- Job: hold a round guide shaft at a set height above the base of a linear slide, at one of four places along it.
- Datum: the floor the part stands on, a channel 22.8 mm wide and 1 mm deep.
- Shaft: 15.875 mm diameter, axis 24.0 mm above the datum, with an M5 thread in its underside at each support.
- Open ball bushings pass over the part. Their slot is 9.5 mm wide near the shaft and opens at 60° (total, from the shaft's axis) further down.
- Supports are at 101.6 mm pitch. Two bushings, 75 mm apart on the shaft, press down with 490 N each.
- The shaft's sideways position is set elsewhere; this part must follow it.
- Indoors, dusty. 4,800 a year.

The section is constant and 4,800 are needed, so I extrude it in 6063, saw it to 44.45 mm and mill the seat. The seat's floor is 16.06 mm above the foot, measured from the foot, because that height sets the shaft's.

One support takes less than both bushings' 2 x 490 = 980 N, as the shaft runs on over the next supports and they take a share. The M5 screw, tightened to 4.5 N m, adds a pull of about 4.5 / (0.2 x 0.005) = 4,500 N. The top is 7.6 mm wide and has 7.6 x 44.45 - 24 = 314 mm² around the screw hole, so it bears at most about 5,480 / 314 = 17 MPa on average. 6063-T6 yields at about 170 MPa, so the bushing's slot decides the width, not strength. The flanks are hollow, at R30. That leaves about 0.7 mm to the slot at the closest point, where straight flanks would leave about 0.3 mm.

The seat's radius is 8 mm, just over the shaft's 7.94 mm, so the shaft rests on the bottom. A 5.5 mm hole passes an M5 screw up into the shaft. The foot is 22.2 mm wide, which gives 0.3 mm each way in the channel to follow the shaft.

The part in build123d (millimetres):

```python
"""Shaft support, its foot on z = 0. SHAFT_Z and SUPPORT_Z count from the underside of the base."""

import math
from build123d import *

INCH = 25.4
M5_CLEAR = 5.5
SHAFT_Z = 32.5
BASE_T = 9.5
CHANNEL_DEPTH = 1
SUPPORT_L = 1.75 * INCH
SUPPORT_W = 22.2
SUPPORT_TOE = 1.8
SUPPORT_NECK = 7.6
SUPPORT_FLANK_R = 30
SUPPORT_SEAT_R = 8
SUPPORT_Z = BASE_T - CHANNEL_DEPTH
SHAFT_D = 0.625 * INCH
SUPPORT_HEIGHT = SHAFT_Z - SHAFT_D / 2 - SUPPORT_Z  # to the floor of the seat


def support_section(stock=0.0):
    """The extruded section; stock is left in the seat."""
    centre = SUPPORT_HEIGHT + SUPPORT_SEAT_R
    top = centre - math.sqrt(SUPPORT_SEAT_R**2 - (SUPPORT_NECK / 2) ** 2)
    with BuildSketch() as section:
        with BuildLine():
            Polyline((0, 0), (SUPPORT_W / 2, 0), (SUPPORT_W / 2, SUPPORT_TOE))
            RadiusArc((SUPPORT_W / 2, SUPPORT_TOE), (SUPPORT_NECK / 2, top), SUPPORT_FLANK_R)
            Polyline((SUPPORT_NECK / 2, top), (SUPPORT_NECK / 2, top + 1), (0, top + 1), (0, 0))
        make_face()
        mirror(about=Plane.YZ)
        with Locations((0, centre + stock)):
            Circle(SUPPORT_SEAT_R, mode=Mode.SUBTRACT)
        with Locations((0, top + stock)):
            Rectangle(SUPPORT_W, SUPPORT_W, align=(Align.CENTER, Align.MIN), mode=Mode.SUBTRACT)
    return section.sketch


section = support_section()
with BuildPart() as support:
    with BuildSketch(Plane.YZ):
        add(section)
    extrude(amount=SUPPORT_L / 2, both=True)
    Hole(M5_CLEAR / 2)

result = support.part
```
